On each axis of a gantry robot, a felt gear wipes oil onto a toothed rack. It hangs on a fixed axle through a 52 mm round opening in the slide's 20 mm steel plate, and this piece carries the axle, centred on the opening. The axle has an M10 thread, 10 mm long, above a collar level with the plate's outer face, and ends in an oil nipple, 8 mm across, that stands 14 mm out beyond the thread and must stay free for its hose. The felt is 42 mm across and wears, so it must come out from outside: 4.5 mm back from the rack, then straight out. A drive's plate begins 23 mm to one side of the axle. The load is only the felt's light drag. Make 180 a year.

The felt has to leave with its axle, so I hold the axle in a small plate that lies across the opening, and not in the slide itself. Undo two screws, and the whole set moves back and lifts out.

Because the drag is light, one-sided support is enough. The piece measures 66 x 34 mm. Its tail runs 44 mm from the axle over the slide's plate, where two M6 screws sit 35 mm out and 17 mm apart. That leaves 7 mm of steel between their threads and the opening. The other end stops at 22 mm. Half its width is 17 mm, so it clears the drive's plate by 6 mm.

A thickness of 10 mm takes the axle's whole M10 thread, and the collar pulls up against the underside. It is laser-cut from S235, then drilled and tapped in a jig, tumbled and blackened.

The model, in build123d:

```python
"""Felt holder."""

from typing import NamedTuple
from build123d import *

UP = (0, 0, 1)
HANGING = (Align.CENTER, Align.CENTER, Align.MAX)
PITCH = {5: 0.8, 6: 1, 8: 1.25, 10: 1.5, 12: 1.75, 16: 2, 20: 2.5}
CLEARANCE = {5: 5.5, 6: 6.6, 8: 9, 10: 11, 12: 13.5, 16: 17.5}
COUNTERBORE = {6: 11, 8: 14, 10: 18, 12: 20}
COUNTERSINK = 2.24  # head of ISO 10642, in diameters
LEAD_IN = 0.5


class Holes(NamedTuple):
    """Like holes: their mouths, the way these look, and what the holes are for."""

    at: list
    out: tuple
    d: float
    depth: float
    kind: str = "plain"  # plain, tapped, reamed or bored
    screw: int = 0
    seat: float = 0  # depth of a counterbore
    sunk: bool = False
    blind: bool = False
    pitch: float = 0

    @property
    def drilled(self):
        """How deep the drill's full diameter goes."""
        return self.depth + self.blind * (2.5 * self.pitch or 0.5)


def clear(screw, at, out, depth, flush=False, **more):
    """Clearance holes; flush: counterbored for the socket head."""
    return Holes(at, out, CLEARANCE[screw], depth, screw=screw, **{"seat": flush * (screw + 0.5), **more})


def tapped(screw, at, out, depth, blind=False, pitch=0):
    return Holes(at, out, screw, depth, "tapped", screw, blind=blind, pitch=pitch or PITCH[screw])


def facing(point, out):
    """A place at the point, with its z along out."""
    return Location(Plane(point, z_dir=out))


def grid(xs, ys, z):
    return [(x, y, z) for x in xs for y in ys]


FELT_HOLDER, FELT_HOLDER_TAIL = (66, 34, 10), 44
FELT_HOLDER_HOLES = {"screws": clear(6, grid([9 - FELT_HOLDER_TAIL], (-8.5, 8.5), FELT_HOLDER[2]), UP, FELT_HOLDER[2]),
                     "axle": tapped(10, [(0, 0, FELT_HOLDER[2])], UP, FELT_HOLDER[2])}
PLATE_R = 5


def drill(table):
    """Cuts the holes into the part that is being built."""
    for holes in table.values() if isinstance(table, dict) else table:
        with Locations(*[facing(p, holes.out) for p in holes.at]):
            r = holes.d / 2
            Cylinder(r, holes.depth, align=HANGING, mode=Mode.SUBTRACT)
            if holes.blind:
                Cylinder(r - (holes.pitch or 0.2) / 2, holes.drilled, align=HANGING, mode=Mode.SUBTRACT)
            if holes.seat:
                Cylinder(COUNTERBORE[holes.screw] / 2, holes.seat, align=HANGING, mode=Mode.SUBTRACT)
            if holes.sunk or holes.kind in ("reamed", "bored"):
                mouth = COUNTERSINK * holes.screw / 2 if holes.sunk else r + LEAD_IN
                Cone(r, mouth, mouth - r, align=HANGING, mode=Mode.SUBTRACT)


with BuildPart() as part:
    with BuildSketch(), Locations((FELT_HOLDER[0] / 2 - FELT_HOLDER_TAIL, 0)):
        RectangleRounded(*FELT_HOLDER[:2], PLATE_R)
    extrude(amount=FELT_HOLDER[2])
    drill(FELT_HOLDER_HOLES)

result = part.part
```
